Job: the third shaft of a wheel drive in a robot vacuum. This gear takes power from one pinion and passes it to the wheel's own gear. Heights are from the motor's mounting face.

- Driver: nylon pinion, module 0.6, 12 teeth, profile shift +0.3, 18 mm away, from 5.4 to 9.6 mm.
- Driven: nylon gear, module 0.8, 43 teeth, shift −0.3, 22 mm away on the other side, from 9.9 to 14 mm.
- It turns on a fixed 2 mm steel pin, between a boss 4.2 mm across that ends at 6.9 mm and another that ends at 14.6 mm.

The driven gear turns at 85 rpm and sees 0.55 N m at its peak, when the wheel is blocked. The case is closed, and nobody will oil it again. We use 100,000 a year, and the drive should be quiet.

The distances settle the teeth. At 18 mm and module 0.6 the wheel has 48; at 22 mm and module 0.8 the pinion has 12. I mould both as one piece, since a pressed joint could slip. Acetal runs dry on steel and pairs well with the nylon gears on either side.

The peak puts 0.55 / 0.0172 = 32 N on the pinion's teeth. Over 4.1 mm of shared width, with a form factor of 0.3, that is 32 / (4.1 × 0.8 × 0.3) = 33 MPa, about half of what acetal yields at. A shift of +0.3 keeps 12 teeth from being undercut.

The wheel is 3.3 mm wide, from 5.9 to 9.2 mm, with its web thinned to 1.6 mm so that it cools evenly and stays round. The pinion runs on to 14.4 mm, a little past its partner.

A recess 4.6 mm wide lets the lower boss reach inside. The 2.2 mm bore is still 7.3 mm long, which keeps the gear from tilting.

CAD program (CadQuery, mm):

```python
"""Second arm gear."""

import math
import cadquery as cq

THIN = 1.6
PLAY, LEAD_IN = 0.2, 0.3  # between moulded pieces that move; chamfer of a hole
SHIFT = 0.3
BACKLASH = 0.1
PIN_D = 2
PIN_BOSS_D, PIN_BOSS_SUNK = 4.2, 1.2  # a pin's boss reaches this far into its compound gear
ARM_MESHES = [(0.5, 12, 48), (0.6, 12, 48), (0.8, 12, 43)]
ARM_LAYERS = [(2.4, 5.4), (5.9, 9.2), (9.9, 14)]
PINION_OVER = 0.4  # a pinion runs on this far past the end of the gear that it drives


def polar(r, angle):
    return r * math.cos(math.radians(angle)), r * math.sin(math.radians(angle))


def level(z):
    return cq.Workplane("XY", origin=(0, 0, z))


def teeth(module, count, shift, start, end, turn=0):
    """Involute spur teeth of 20 degrees; one of them points along x."""
    pitch, angle = module * count / 2, math.radians(20)
    base, root, tip = pitch * math.cos(angle), pitch + module * (shift - 1.25), pitch + module * min(shift + 1, 1.15)

    def involute(r):
        a = math.acos(min(base / r, 1))
        return math.tan(a) - a

    def half(r):
        thickness = math.pi * module / 2 + 2 * shift * module * math.tan(angle) - BACKLASH / 2
        return math.degrees(thickness / (2 * pitch) + involute(pitch) - involute(r))

    low = base if base > root + 0.1 else root
    flank = [low, low + 0.4 * (tip - low), tip]
    outline = level(start).moveTo(*polar(low, turn - half(low)))
    for k in range(count):
        a, following = turn + k * 360 / count, turn + (k + 1) * 360 / count
        rise, fall = [polar(r, a - half(r)) for r in flank], [polar(r, a + half(r)) for r in flank[::-1]]
        outline = outline.threePointArc(rise[1], rise[2]).lineTo(*fall[0]).threePointArc(fall[1], fall[2])
        if low > root:
            outline = outline.lineTo(*polar(root, a + half(low))).lineTo(*polar(root, following - half(low)))
        if k < count - 1:
            outline = outline.lineTo(*polar(low, following - half(low)))
    return outline.close().extrude(end - start)


def driven_teeth(mesh, start, end, shift=-SHIFT):
    """A wheel with a gap toward its driver at -x."""
    module, _, count = mesh
    return teeth(module, count, shift, start, end, 180 + 180 / count)


def relief(mesh, hub_r, layer):
    """Thins a wheel's web between hub and rim."""
    rim = mesh[0] * (mesh[2] / 2 - 1.25 - SHIFT) - 1.4
    return level(layer[0] + THIN).circle(rim).circle(hub_r).extrude(layer[1] - layer[0] - THIN)


meshes = ARM_MESHES
layers = ARM_LAYERS
k = 1

module, count, _ = meshes[k + 1]
bottom, top = layers[k]
end = layers[k + 1][1] + PINION_OVER
seat = bottom + PIN_BOSS_SUNK

gear = (
    driven_teeth(meshes[k], bottom, top)
    .cut(relief(meshes[k], module * (count / 2 + 1.5), layers[k]))
    .union(teeth(module, count, SHIFT, top, end))
    .cut(level(0).circle((PIN_D + PLAY) / 2).extrude(end + 1))
    .cut(level(0).circle((PIN_BOSS_D + 2 * PLAY) / 2).extrude(seat))
    .cut(level(seat).circle((PIN_D + PLAY) / 2 + LEAD_IN).extrude(1.5 * LEAD_IN, taper=45))
)

result = gear
```
